- Gives a floor robot's drive wheel its grip on tile, laminate and wood, dry or damp.
- Sits on an ABS rim 50 mm across. The rim has six keys, 2 mm wide and 1 mm high, and a flange 53 mm across and 1.2 mm wide at its inner edge.
- Datum: the wheel's middle plane; the flange's outer face lies 8.25 mm inward of it.
- The axle stands 29.5 mm above the floor, which fixes the rolling diameter at 59 mm.
- The wheel turns in an opening 20 mm wide.
- Load 6.4 N, and 206 N when someone steps on the robot; torque up to 0.28 N m, both ways.
- It must never creep or come off the rim.
- 120,000 a year, two per robot.

Torque must reach the floor without the tyre creeping on its rim. I mould it in TPE straight over the hub, so it fills the spaces round the six keys: 0.28 N m / 0.025 m / 6 = 1.9 N on each, even if the bond lets go. It also wraps the rim's outer face down to a radius of 21 mm, but this lip and the flange both stop it only from sliding inward, toward the robot's middle. With these alone, nothing but the bond would hold it outward, and it could walk off if the bond let go. So a second lip, 1.5 mm thick, reaches behind the flange down to a radius of 24.5 mm. That gives it 26.5 - 24.5 = 2 mm of hold there, at the same width. To make room for this lip, I ask the hub's designer to move the flange, the rim's end there and the keys' inner ends 1.5 mm outward. The flange's outer face then lies 8.25 - 1.5 = 6.75 mm inward of the middle plane, and the tyre is drawn to suit.

The tyre is 16.5 mm wide, which leaves room in the 20 mm opening, and about 4.5 mm thick over the rim. How it recovers from 206 N is still to be tested.

The tread has two rows of 22 blocks, 0.7 mm deep and half a pitch apart, so one row has a block where the other has a gap and the wheel rolls evenly. Each row's gaps run out to its own side. The mould therefore parts between the rows, and both halves pull off along the axle without slides.

CAD program (build123d, mm):

```python
"""Tyre. Moulded over the hub's rim and its keys."""

import math
from build123d import *

THIN = 1.5
RIB = 1.2
DRAFT = 0.8
WHEEL_D = 59
WHEEL_WIDTH = 16.5
RIM_D, TREAD_BLOCKS, TREAD_DEPTH = 50, 22, 0.7


def polar(r, angle, at=(0, 0)):
    return at[0] + r * math.cos(math.radians(angle)), at[1] + r * math.sin(math.radians(angle))


def disc(x, y, d):
    with BuildSketch() as sketch:
        with Locations((x, y)):
            Circle(d / 2)
    return sketch.sketch


def outline(corners, inset=0):
    """A polygon through corners (x, y, radius), moved inward by inset."""
    points = [Vector(c[0], c[1]) for c in corners]
    hand = math.copysign(1, sum(a.cross(b).Z for a, b in zip(points, points[1:] + points[:1])))
    stops = []
    for k, corner in enumerate(corners):
        a, b = (points[k] - points[k - 1]).normalized(), (points[(k + 1) % len(points)] - points[k]).normalized()
        turn = math.atan2(a.cross(b).Z, a.dot(b))
        at = points[k] + Vector(-a.Y - b.Y, a.X + b.X) * (hand * inset / (1 + a.dot(b)))
        radius = corner[2] - math.copysign(1, turn * hand) * inset if len(corner) > 2 and corner[2] else 0
        run = radius * math.tan(abs(turn) / 2)
        stops.append((at - a * run, at + (b - a).normalized() * radius * (1 / math.cos(turn / 2) - 1), at + b * run) if radius > 0.3 else (at,))
    with BuildSketch() as sketch:
        with BuildLine():
            for before, stop in zip(stops[-1:] + stops, stops):
                Line(before[-1], stop[0])
                if len(stop) > 1:
                    ThreePointArc(*stop)
        make_face()
    return sketch.sketch


def rect(x0, x1, y0, y1, radius=0, inset=0):
    return outline([(x0, y0, radius), (x1, y0, radius), (x1, y1, radius), (x0, y1, radius)], inset)


def patch(x, y, length, width, radius=0, inset=0):
    return rect(x - length / 2, x + length / 2, y - width / 2, y + width / 2, radius, inset)


def merged(*sketches, less=(), within=None):
    with BuildSketch() as sketch:
        add(list(sketches))
        if less:
            add(list(less), mode=Mode.SUBTRACT)
        if within:
            add(within, mode=Mode.INTERSECT)
    return sketch.sketch


def prism(sketch, z0, z1, angle=DRAFT):
    """A sketch at z0 drawn out to z1, narrowing by the draft angle; a negative angle widens it."""
    with BuildPart() as solid:
        extrude(Pos(0, 0, z0) * sketch, amount=abs(z1 - z0), dir=(0, 0, z1 - z0))
        if angle:
            draft([face for face in solid.faces() if abs(face.normal_at().Z) < 0.5], Plane((0, 0, z0), z_dir=(0, 0, z1 - z0)), angle)
    return solid.part


def place(solids, mode=Mode.ADD, twice=False):
    """Adds solids to the piece being built; twice: with their mirror images."""
    solids = solids if isinstance(solids, list) else [solids]
    add(solids + [solid.mirror(Plane.YZ) for solid in solids if twice], mode=mode)


def pad(sketches, z0, z1, angle=DRAFT, twice=False, mode=Mode.ADD):
    place([prism(sketch, z0, z1, angle) for sketch in (sketches if isinstance(sketches, list) else [sketches])], mode, twice)


def pocket(sketches, z0, z1, angle=DRAFT, twice=False):
    pad(sketches, z0, z1, angle, twice, Mode.SUBTRACT)


def turned(corners, at=(0, 0), inset=0, start=0, sweep=360):
    """A section (radius, z) revolved about an upright axis."""
    with BuildPart() as solid:
        revolve(Rot(0, 0, start) * (Plane.XZ * outline(corners, inset)), Axis.Z, sweep)
    return Pos(*at) * solid.part


def rim_keys(inset=0):
    return [Rot(0, 0, angle) * patch(RIM_D / 2, 0, 2, 2, 0, inset) for angle in range(0, 360, 60)]


half, r, tread = WHEEL_WIDTH / 2, RIM_D / 2, WHEEL_D / 2
flange = THIN - half  # outer face of the hub's flange; the tyre's second lip lies behind it
with BuildPart() as tyre:
    add(turned([(r + 0.1, flange + RIB), (r + 1.5, flange + RIB), (r + 1.5, flange), (r - 0.5, flange), (r - 0.5, -half), (tread, -half, 0.8), (tread, half, 1.8), (r - 4, half), (r - 4, half - THIN),
        (r - 0.1, half - THIN)]))
    pocket(rim_keys(), flange + RIB, half - 3, 0.6)
    # Two rows of blocks, half a pitch apart
    pitch = 360 / TREAD_BLOCKS
    for way, start in ((1, 0), (-1, pitch / 2)):
        gap = merged(outline([(0, 0), polar(tread + 2, -pitch / 4), polar(tread + 2, pitch / 4)]), less=[disc(0, 0, WHEEL_D - 2 * TREAD_DEPTH)])
        pocket([Rot(0, 0, start + k * pitch) * gap for k in range(TREAD_BLOCKS)], 0, way * (half + 1), 0)

result = tyre.part
```
